On a mower, a V-belt from the engine turns the alternator that keeps the batteries charged. This is the pulley at the alternator's end.

- The engine's pulley has a pitch diameter of 140 mm and turns at 2,600 rpm. The alternator should run at about 5,100 rpm.
- Belt of section A, 13 x 8 mm, with sides at 40 degrees.
- Alternator shaft: 17 mm, with a 5 mm key standing 2 mm proud. The belt's middle plane lies 10.5 mm from the shaft's shoulder, and the shaft ends 10 mm beyond that plane. An M6 thread in its end is free for holding the pulley.
- Torque about 4 N m.
- Dust and grass around it.
- 600 a year.

The speeds fix the pitch diameter: 140 x 2,600 / 5,100 = 71 mm. With 3.3 mm of belt above the pitch line, the rim becomes 77.6 mm.

At 600 a year it is turned from S235 bar, and no pattern is needed. Bore and groove are cut in one chucking, because at 5,100 rpm any runout would shake belt and bearings. The keyway is broached and the piece zinc plated.

The groove is 13 mm wide at its mouth, 11 mm deep and 34 degrees, so the belt rests on its sides and not on the floor. The straight belt has 40 degrees, but a belt bent this tightly bulges on the inside and its sides close up, so standard grooves of this diameter have 34 degrees. In a groove of 40 degrees, 6 degrees too wide, the belt would bear only near its inner edges, slip sooner and wear. At 34 degrees the groove is 11 mm wide at the pitch line, as section A asks. Grip and wear are still to be tested. The 19 mm rim leaves a 3 mm lip on each side. The hub is 21 mm long. It therefore stands 1 mm proud of the rim at both ends, and 0.5 mm beyond the shaft's end, so an end washer clamps the hub against the shoulder.

The part in build123d (millimetres):

```python
"""Alternator pulley."""

from math import radians, tan
from build123d import *

SMALL_PULLEY = 71
BELT_OVER = 3.3
GROOVE, RIM_HALF, SMALL_PULLEY_HALF = (6.5, 11, 34), 9.5, 10.5  # the groove's half width, depth and angle, which suits the bent belt
ALTERNATOR_SHAFT = 17
ALTERNATOR_KEYWAY = (5, 2.3)


def flipped(corners):
    return [(x, -y, *rest) for x, y, *rest in corners]


def both_sides(half):
    return [*half, *reversed(flipped(half))]


def turned(*corners, mode=Mode.ADD):
    """Revolves a half section (radius, z) about z; a third number chamfers that corner."""
    points = []
    for before, c, after in zip(corners[-1:] + corners, corners, corners[1:] + corners[:1]):
        at = Vector(c[0], 0, c[1])
        points += [at + (Vector(o[0], 0, o[1]) - at).normalized() * c[2] for o in (before, after)] if len(c) == 3 else [at]
    return revolve(Face(Wire.make_polygon(points)), Axis.Z, mode=mode)


def block(x, y, z, round_by=0, along=Axis.Z, mode=Mode.ADD):
    """A box between two values on each axis, with its edges along one axis rounded."""
    box = Solid.make_box(x[1] - x[0], y[1] - y[0], z[1] - z[0], Plane((x[0], y[0], z[0])))
    add(box.fillet(round_by, box.edges().filter_by(along)) if round_by else box, mode=mode)


def keyway(bore, width, depth, z0, z1):
    block((0, bore / 2 + depth), (-width / 2, width / 2), (z0, z1), mode=Mode.SUBTRACT)


pitch_d = SMALL_PULLEY
bore = ALTERNATOR_SHAFT
key = ALTERNATOR_KEYWAY
half = SMALL_PULLEY_HALF

rim, (mouth, deep, angle) = pitch_d / 2 + BELT_OVER, GROOVE
with BuildPart() as pulley:
    turned(*both_sides([(rim - deep, mouth - deep * tan(radians(angle / 2))), (rim, mouth), (rim, RIM_HALF, 0.5), (bore / 2 + 13, RIM_HALF), (bore / 2 + 13, half, 0.5), (bore / 2 + 0.01, half, 0.5)]))
    keyway(bore, *key, -half, half)

result = pulley.part
```
